Behind the motor of a rover's joint actuator, a servo drive and a connector need a base that also takes away the drive's heat. All positions are from the motor's axis, with y toward the connector. The motor's end face, 100 mm across, has a 50 mm boss and four M4 screws on an 88 mm circle, at 45° to the axes. A cap 140 mm across, centred at y = 24, closes over everything; its M3-size screws enter at (±59.8, 18.8) and (±34.4, 73.1). The drive, 50 × 26 mm, has M3 threads at (±18, 57). The connector's M20 thread stands at (0, 78), and the motor's leads come up at (−32.5, 0) through a grommet for a 7 mm hole. Sixteen are needed a year, for dusty sites.

All the neighbours are flat on one side or the other, so a flat disc is enough: 2 mm 5052-H32, cut by laser with every hole in the same pass. Aluminium spreads the drive's heat and leads it into the motor's end face.

The disc matches the cap, 140 mm across and 24 mm off the motor's axis. On the side away from the connector it ends 46 mm from the axis, 4 mm short of the motor's edge, but the M4 holes there still keep 4.5 mm of metal outside them.

A 50.4 mm hole drops over the boss and centres the tray. The connector's hole is 20.3 mm, the lead hole 7 mm for its grommet; the other holes have normal clearance, 4.5 mm for M4 and 3.4 mm for the small screws. No threads are cut in so thin a sheet.

The part in CadQuery (millimetres):

```python
"""Pod tray. Carries and cools the servo drive; it is bedded on the end shield with flange sealant."""

from math import cos, radians, sin
import cadquery as cq

CAP_R = 70
CAP_OFF = 24
BARREL_PCD = 88
DRIVE_Y, PLUG_Y, LEAD_X, THIN = 49, 78, -32.5, 2
CAP_SCREW_R = 60
CAP_ANGLES = (-5, 55, 125, 185)
CLEAR = {3: 3.4, 4: 4.5, 5: 5.5, 6: 6.6, 8: 9}


def circle_of(pcd, count, start=0):
    """Points on a bolt circle."""
    return [(pcd / 2 * cos(a := radians(start + 360 * k / count)), pcd / 2 * sin(a)) for k in range(count)]


def grid(xs, ys):
    return [(x, y) for x in xs for y in ys]


def both(v):
    return -v, v


BARREL_POINTS = circle_of(BARREL_PCD, 4, 45)
CAP_POINTS = [(CAP_SCREW_R * cos(radians(a)), CAP_OFF + CAP_SCREW_R * sin(radians(a))) for a in CAP_ANGLES]
DRIVE_POINTS = grid(both(18), [DRIVE_Y + 8])

result = (
    cq.Workplane("XY")
    .moveTo(0, CAP_OFF).circle(CAP_R)
    .moveTo(0, 0).circle(50.4 / 2)
    .pushPoints(BARREL_POINTS).circle(CLEAR[4] / 2)
    .pushPoints(CAP_POINTS + DRIVE_POINTS).circle(CLEAR[3] / 2)
    .moveTo(LEAD_X, 0).circle(7 / 2)
    .moveTo(0, PLUG_Y).circle(20.3 / 2)
    .extrude(THIN)
)
```
